Two of these carry a submarine's 53 kg hatch lid on its hinge. From the hinge axis, the lid's flat top lies 4 mm lower and begins about 49 mm away; it has M8 threads at 90 and 180 mm. The hinge pin is 16 mm in diameter with a 25 mm shoulder, of which 3 mm goes to a washer. The lid must stop at 105° open, against a fixed steel block whose upright face stands 8 mm from the axis on the hatch side, 20 to 36 mm below it; the block is 20 mm wide, and its middle lies 3 mm to one side of the part's. Someone leaning on the open lid adds 180 N m, shared by both parts. They get wet with sea water; twelve are made a year.

Each arm takes 90 N m when the open lid is pushed. I cut it from 20 mm 6061 plate, which fits the pin's shoulder beside the washer. Standing 25 mm high on the lid, it sees 90,000 / 2,083 = 43 MPa in its full section, and at most about 100 at the first screw's countersink.

The stop is part of the arm: a tail, 16 mm wide and 34 long, that points straight down at 105° and lands flat on the block. The contact lies 27 mm under the axis, so the force is 90 / 0.027 = 3.3 kN, or 14 MPa on the 14 × 17 mm that touch.

Laser cutting gives this odd outline at no extra cost. The pivot needs accuracy, so it is reamed to 16.1 mm. So do the two tails: if one lands a few tenths of a millimetre before the other, its arm takes all 180 N m, about 200 MPa at the first screw. They are therefore filed on assembly until both land flat on their blocks together. The two screws go down through the arm's height from countersinks in its top edge, which leaves nothing to snag a line or a foot.

CAD program (OpenSCAD, mm):

```openscad
// Hinge arm, drawn as it lies with the lid shut: z is the hinge axis, x runs out over the lid and y points up.

$fn = 96;
eps = 0.01;

CLEAR = [[3, 3.4], [4, 4.5], [5, 5.5], [6, 6.6], [8, 9], [10, 11], [12, 13.5], [16, 17.5]];
LID_Z = 668;
LID_T = 32;
LID_TOP = LID_Z + LID_T;
HINGE_Z = 704;
HINGE_OPEN = 105;
HINGE_T = 20;
HINGE_D = 16;
TAIL_L = 34;
TAIL_W = 16;
HINGE_ARM_SCREWS = [90, 180];

seat = LID_TOP - HINGE_Z;

function xy(c) = [c[0], c[1]];
function unit(v) = v / norm(v);

// The arc of radius r that rounds corner c between its neighbours a and b.
function fillet(a, c, b, r, steps = 24) =
    let (
        u = unit(a - c),
        v = unit(b - c),
        half = acos(u * v) / 2,
        centre = c + unit(u + v) * r / sin(half),
        start = c + u * r / tan(half) - centre,
        from = atan2(start[1], start[0]),
        sweep = sign(cross(c - a, b - c)) * (180 - 2 * half)
    )
    [for (i = [0 : steps])
        let (t = from + sweep * i / steps)
        centre + r * [cos(t), sin(t)]];

// A profile through corners [x, y], or [x, y, radius] where it is rounded.
module outline(corners) {
    n = len(corners);
    polygon([
        for (i = [0 : n - 1])
            let (c = corners[i])
            each len(c) > 2
                ? fillet(xy(corners[(i + n - 1) % n]), xy(c), xy(corners[(i + 1) % n]), c[2])
                : [c]
    ]);
}

// Clearance hole with a seat for an ISO 10642 head, down from z = 0.
module countersink(d, depth) {
    head = 1.12 * d + 0.1;
    hole = lookup(d, CLEAR) / 2;
    rotate_extrude()
        polygon([
            [0, eps],
            [head + eps, eps],
            [hole, hole - head],
            [hole, -depth - eps],
            [0, -depth - eps]
        ]);
}

// the tail points down when the hatch is open
function shut(x, z) = [
    x * cos(HINGE_OPEN) + z * sin(HINGE_OPEN),
    z * cos(HINGE_OPEN) - x * sin(HINGE_OPEN)
];

tail = [
    [each shut(-TAIL_W / 2, -TAIL_L), 3],
    [each shut(TAIL_W / 2, -TAIL_L), 1],
    shut(TAIL_W / 2, -17)
];

module hinge_arm() {
    difference() {
        linear_extrude(HINGE_T)
            outline([
                [213, seat],
                [213, seat + 25, 5],
                [-6, seat + 25, 20],
                each tail,
                [-12, -17, 10],
                [14, -17, 12],
                [22, seat]
            ]);

        translate([0, 0, -eps])
            cylinder(d = HINGE_D + 0.1, h = HINGE_T + 2 * eps);

        for (x = HINGE_ARM_SCREWS)
            translate([x, seat + 25, HINGE_T / 2])
                rotate([-90, 0, 0])
                    countersink(8, 25);
    }
}

hinge_arm();
```
